- Joins a stepper motor to a stage's base, and carries its encoder and crank stops. It also offers two spare mounting points outside the motor's 42.3 mm square.
- Datum: shaft centre on the motor's face, z along the shaft.
- Motor: M3 threads on a 31 mm square; pilot 22 × 2.
- Base, also at z 0: M3 threads at x 26 and 44, y −17.5 and 0.5; 2 mm dowels at x 26 and 44, y −8.5.
- Encoder: two M2 screws 10 apart at z 3.5, on a face 33.5 from the shaft, square to a radius turned 6° from −y towards −x. Its chip, 5 wide and 1.1 high, faces the shaft, with leads down to z 6.4.
- Crank: its underside sweeps at z 8.5. A 2 mm pin at radius 13 reaches down to z 3.9 and must stop 51° either side of the encoder's radius, at 0.28 N m.
- On the +y side, 1 mm wide rubber rings are slipped by hand over a part ending at z 8.5.
- The nearer of the crank's two 2 mm rods also passes on the +y side. At its lowest it slopes from x −11, y 11, z 10 to x 64, y 3, z −2, with a 5.6 mm collar 13.5 to 17 mm from either end.
- A second motor fills x 9 to 57 below y −22.35, up to z 7.65.
- 30 a year.

Motor and base share one plane, so a flat plate does the job, printed solid in PETG with that plane on the bed. It is 7 mm thick, which leaves 1.5 mm under the crank and 2 mm of wall on either side of the encoder's M2 inserts in the edge.

The stops are the ends of an arc pocket, 4 mm deep. The pin meets them with 0.28 / 0.013 = 22 N over 2 × 3.1 mm, or 3.5 MPa, which PETG bears easily.

On the +y side the plate thins to 2.5 mm. That opens the gap for the rubber rings from 1.5 to 6 mm; the motor screw there has a low button head. The other screws are sunk below the crank.

Two ears, at x −15.3, y 25.5 and x −25.5, y −28.3, carry countersunk 2.6 mm holes clear of the motor. The dowel holes are drilled after printing.

The model, in FreeCAD:

```python
"""Eared bracket. The bracket of the X drive has two ears, for mounting the stage in other ways."""

import FreeCAD as App
import Part
from FreeCAD import Vector
from math import cos, radians, sin, tan

LEAD_IN = 0.4
GLUE_PLAY = 0.1
PRINT_PLAY = 0.3
CLEAR = {2: 2.2, 2.2: 2.5, 2.5: 2.8, 3: 3.4, 4: 4.5, 5: 5.5, 6: 6.6}  # clearance holes
SINK = {2: (4.1, 2), 3: (5.9, 3), 5: (9.5, 5.5)}  # counterbores for socket heads
INSERT = {2: 4, 3: 5.7}  # lengths of the heat-set inserts, which take a hole of d + 1
ROD_L = 76  # between ball centres
REACH = ROD_L / 2  # shaft and platform centre lie so far to either side of the stage's centre
SHAFT_RISE = 5.5
HOME, FAR = -45, 57
MID_SWING = (HOME + FAR) / 2  # here the middle magnet stands over the sensor, so that the loop is closed from stop to stop
MOTOR_W = 42.3
MOTOR_SCREWS = 31
PILOT_D = 22
CAP_CORNER = 4
FAN_TOP = 14.5
MAGNET_L = 4
MAGNET_Z = FAN_TOP - MAGNET_L
SENSOR_Z = MAGNET_Z - 0.9  # past the ends of the N52 magnets, where their field turns with 39 to 75 mT, and with 33 at either stop; the chip needs 30
STOP_R = 13
PIN_D = 2
POCKET_DEPTH = 4
BRACKET_T, WEB_T, BRACKET_HALF, STRIP_X, NOOK_R = 7, 2.5, 21, -9, 1.5
PAD_LOW, PAD_HIGH, PAD_EDGE = -16, 10.5, 4
ROD_RELIEF = 0.8
ROD_RELIEF_X = 34
CORNER_R = 4.5
BASE_SCREWS, BASE_MID = 18, -3
ENCODER_Y, ENCODER_SCREWS, ENCODER_NOTCH = -33.5, 10, -12.5
ENCODER_W = 16
CHIP_L = 5
CHIP_H = 1.1
CHIP_SPAN = 6.4
CHIP_ROOM = 0.8
EAR_HOLES = ((-15.3, 25.5), (-25.5, -28.3))
Z = Vector(0, 0, 1)


def square(a, b=None):
    """The corners of a pattern a by b."""
    return [(i * a / 2, j * (b or a) / 2) for i in (-1, 1) for j in (-1, 1)]


def both(a):
    return -a / 2, a / 2


def prism(points, z, height):
    """An upright prism on a polygon of (x, y) points."""
    corners = [Vector(x, y, z) for x, y in points]
    return Part.Face(Part.makePolygon(corners + corners[:1])).extrude(Vector(0, 0, height))


def fan(r, half, play):
    """A wedge about -y for the pocket, with play beside its flanks."""
    a = radians(half)
    tip = play / sin(a)
    points = [(0, tip), (-r * sin(a), tip - r * cos(a)), (r * sin(a), tip - r * cos(a))]
    return prism(points, BRACKET_T - POCKET_DEPTH, POCKET_DEPTH)


def hole(x, y, r):
    """A hole through the plate."""
    return Part.makeCylinder(r, BRACKET_T + 2, Vector(x, y, -1))


def countersunk_hole(x, y, r, sink_r):
    """A hole through the plate with a 90 degree countersink at its top."""
    sink = Part.makeCone(sink_r, r, sink_r - r, Vector(x, y, BRACKET_T), -Z)
    return hole(x, y, r).fuse(sink)


def insert_hole(d, depth, at, way):
    """The seat of a heat-set insert, and room under it for the screw's tip."""
    seat = Part.makeCylinder((d + 1) / 2, INSERT[d], at, way)
    return seat.fuse(Part.makeCylinder(CLEAR[d] / 2, depth, at, way))


PAD_AT = (REACH + BASE_MID, BASE_MID - SHAFT_RISE)  # the middle of the base screws on a bracket
BASE_HOLES = [(PAD_AT[0] + x, PAD_AT[1] + y) for x, y in square(BASE_SCREWS)]
DOWEL_HOLES = [(PAD_AT[0] + x, PAD_AT[1]) for x in both(BASE_SCREWS)]
SENSOR = App.Rotation(Z, -MID_SWING)
ENCODER_HOLES = [Vector(x, ENCODER_Y, BRACKET_T / 2) for x in both(ENCODER_SCREWS)]
ENCODER_SEATS = [SENSOR.multVec(at) for at in ENCODER_HOLES]


def bracket(outline):
    """The plate between a motor and the base, with the crank's stop pocket and the encoder's seat."""
    top, low, end = PAD_EDGE, PAD_LOW - SHAFT_RISE, REACH + PAD_HIGH - 0.5
    lobe, corner_screw = ENCODER_W / 2 + 0.5, BASE_HOLES[3]
    seat = [(x, ENCODER_Y / cos(radians(MID_SWING)) - x * tan(radians(MID_SWING))) for x in (ENCODER_NOTCH, lobe)]  # square to the sensor's radius
    sink_d, sink_depth = SINK[3]

    plate = prism([*outline, (ENCODER_NOTCH - 1, ENCODER_Y), *seat, (lobe, low), (end, low), (end, top - ROD_RELIEF),
                   (corner_screw[0] - sink_d / 2, top - ROD_RELIEF), (ROD_RELIEF_X, top), (BRACKET_HALF, top),
                   (BRACKET_HALF, BRACKET_HALF - CAP_CORNER), (BRACKET_HALF - CAP_CORNER, BRACKET_HALF), (STRIP_X, BRACKET_HALF)],
                  0, BRACKET_T)
    corners = [e for e in plate.Edges if e.CenterOfMass.x > end - 0.01 and abs(e.Length - BRACKET_T) < 0.01]
    plate = plate.makeFillet(CORNER_R, corners)
    plate = plate.cut(hole(lobe, low, NOOK_R))  # clears the next motor's corner

    # room for the rubber rings, and for the rod and its collar
    plate = plate.cut(Part.makeBox(MOTOR_W, MOTOR_W, BRACKET_T, Vector(STRIP_X, top, WEB_T)))

    pilot_r = PILOT_D / 2 + 0.1
    plate = plate.cut(hole(0, 0, pilot_r))
    plate = plate.cut(Part.makeCone(pilot_r + LEAD_IN, pilot_r, LEAD_IN))

    # the stop pin's pocket, whose ends are the crank's stops
    pocket = fan(2 * PILOT_D, (FAR - HOME) / 2, PIN_D / 2 + 0.02).rotated(Vector(), Z, -MID_SWING)
    pocket = pocket.common(Part.makeCylinder(STOP_R + 1.6, POCKET_DEPTH, Vector(0, 0, BRACKET_T - POCKET_DEPTH)))
    plate = plate.cut(pocket)

    for x, y in square(MOTOR_SCREWS)[:3] + BASE_HOLES:
        plate = plate.cut(hole(x, y, CLEAR[3] / 2))
        plate = plate.cut(Part.makeCylinder(sink_d / 2, sink_depth, Vector(x, y, BRACKET_T - sink_depth)))
    # this counterbore opens into the corner
    plate = plate.cut(Part.makeBox(2 * sink_d, sink_d, sink_depth,
                                   Vector(corner_screw[0] - sink_d / 2, corner_screw[1], BRACKET_T - sink_depth)))
    plate = plate.cut(hole(*square(MOTOR_SCREWS)[3], CLEAR[3] / 2))
    for x, y in DOWEL_HOLES:
        plate = plate.cut(hole(x, y, (PIN_D + GLUE_PLAY) / 2))
    plate = plate.cut(countersunk_hole(PAD_AT[0] + 4, PAD_AT[1], 1.3, 2))  # a spare hole

    for at in ENCODER_SEATS:
        plate = plate.cut(insert_hole(2, 4.8, at, SENSOR.multVec(Vector(0, 1, 0))))

    # room for the encoder chip's leads and their solder
    width, height = CHIP_L + CHIP_ROOM, CHIP_SPAN + 2 * CHIP_ROOM
    chip = Part.makeBox(width, CHIP_H + PRINT_PLAY, height, Vector(-width / 2, ENCODER_Y, SENSOR_Z - height / 2))
    return plate.cut(chip.rotated(Vector(), Z, -MID_SWING))


ear, flare = 29.5, -29.7
result = bracket([(STRIP_X, ear), (-BRACKET_HALF, ear), (-BRACKET_HALF, -11.5), (flare, -23.5), (flare, ENCODER_Y)])
for x, y in EAR_HOLES:
    result = result.cut(countersunk_hole(x, y, 1.3, 1.8))

result = result.removeSplitter()
Part.show(result)
```
